Inside a fibre transceiver, one part must close the floors of two plug ports, hold two optical units up in their slots, and stop a latch lever from creeping forward by more than about 0.12 mm. In mm from the cage stop, centreline and body underside: the port floors belong 2.3 up, over openings from 1.0 to 5.2 behind and 2.8 to 5.5 out; a bottom cover lies 0.2 up. A bulkhead from 5.2 to 6.2 behind has slots 3.1 wide, flaring to 3.4, for 3.0 necks at 3.125 out and 4.65 up. The lever turns 10° about an axis 3.2 ahead and 0.5 up; its waist is 2.0 out, between curved shoulders of 4.0 and 5.4 radius. Barrels begin 8.0 behind. It sees 0 to 70 °C beside electronics; 200,000 a year.

Three small jobs meet within 7 mm, none with a heavy load, so one moulding does them all. PBT-GF30 V0 is stiff, keeps its size when warm and is flame retardant. It drops in from below, and the cover traps it.

Two fingers fill the openings up to 2.3 mm and complete the port floors. A tongue 1.0 mm thick and 3.0 mm wide rises in each bulkhead slot and ends in a saddle that cradles the neck. A bar behind the bulkhead joins both halves. It ends 7.2 mm behind the stop, clear of the barrels.

Two horns reach into the lever's waist with 0.15 mm at the sides. Their rear faces curve about the lever's axis at 5.28 mm radius, 0.12 mm inside the shoulder. The lever can therefore turn freely but hardly move forward.

The mould parts at the top of the fingers and steps down behind the horns, so every draw is short and no slide is needed.

The part in OpenSCAD (millimetres):

```openscad
// Retainer. x runs across from the centreline, y to the rear from the cage stop, and z up from 0.9 below the body's underside.

$fn = 96;

BOTTOM_Z = 0.9;
CHANNEL_X = 2.8;
PORT = 4.69;
PORT_X = 6.25 / 2;
AXIS_Z = 5.55;
FLOOR_Z = AXIS_Z - PORT / 2;
FLOOR_END_Y = 1.0;
BULKHEAD_Y = [5.2, 6.2];
NECK_D = 3.0;
PIVOT_Y = -3.2;
ROD_D = 1.2;
KEEL_Z = 0.8;
PIVOT_Z = KEEL_Z + ROD_D / 2;
WAIST_X = 2.0;
WAIST_R = [4.0, 5.4];
WAIST_PLAY = 0.12;  // the horns reach into the lever's waist and keep it from creeping forward
COVER_T = 0.2;
RIM_Z = BOTTOM_Z + COVER_T;

half = PORT_X + PORT / 2 - 0.1;
tongue = [PORT_X - NECK_D / 2, PORT_X + NECK_D / 2];
eps = 0.01;

// A rectangle from u[0] to u[1] and from v[0] to v[1].
module span(u, v) {
    translate([u[0], v[0]])
        square([u[1] - u[0], v[1] - v[0]]);
}

// right half: a finger that closes the port's floor, and the bar behind the bulkhead
module floor_and_bar() {
    translate([0, 0, RIM_Z])
        linear_extrude(FLOOR_Z - RIM_Z) {
            span([CHANNEL_X, half], [FLOOR_END_Y, BULKHEAD_Y[0] - 0.1]);
            span([CHANNEL_X, tongue[1]], [FLOOR_END_Y, BULKHEAD_Y[1]]);
            span(tongue, [BULKHEAD_Y[0], BULKHEAD_Y[1] + 1]);
            span([-eps, tongue[1]], [BULKHEAD_Y[1] + 0.1, BULKHEAD_Y[1] + 1]);
        }
}

// horn in the lever's waist
module horn() {
    horn_t = CHANNEL_X - (WAIST_X + 0.15);
    translate([WAIST_X + 0.15, 0, 0])
        rotate([90, 0, 90])
            linear_extrude(horn_t + eps)
                intersection() {
                    span([FLOOR_END_Y, BULKHEAD_Y[0]], [RIM_Z, FLOOR_Z]);
                    translate([PIVOT_Y, PIVOT_Z])
                        circle(r = WAIST_R[1] - WAIST_PLAY);
                }
}

// tongue that fills the bulkhead's slot and carries the optical unit
module carrier() {
    translate([0, BULKHEAD_Y[1], 0])
        rotate([90, 0, 0])
            linear_extrude(BULKHEAD_Y[1] - BULKHEAD_Y[0])
                difference() {
                    span(tongue, [FLOOR_Z - eps, AXIS_Z - 1]);
                    translate([PORT_X, AXIS_Z])
                        circle(d = NECK_D);
                }
}

union() {
    for (side = [0, 1])
        mirror([side, 0, 0]) {
            floor_and_bar();
            horn();
            carrier();
        }
}
```
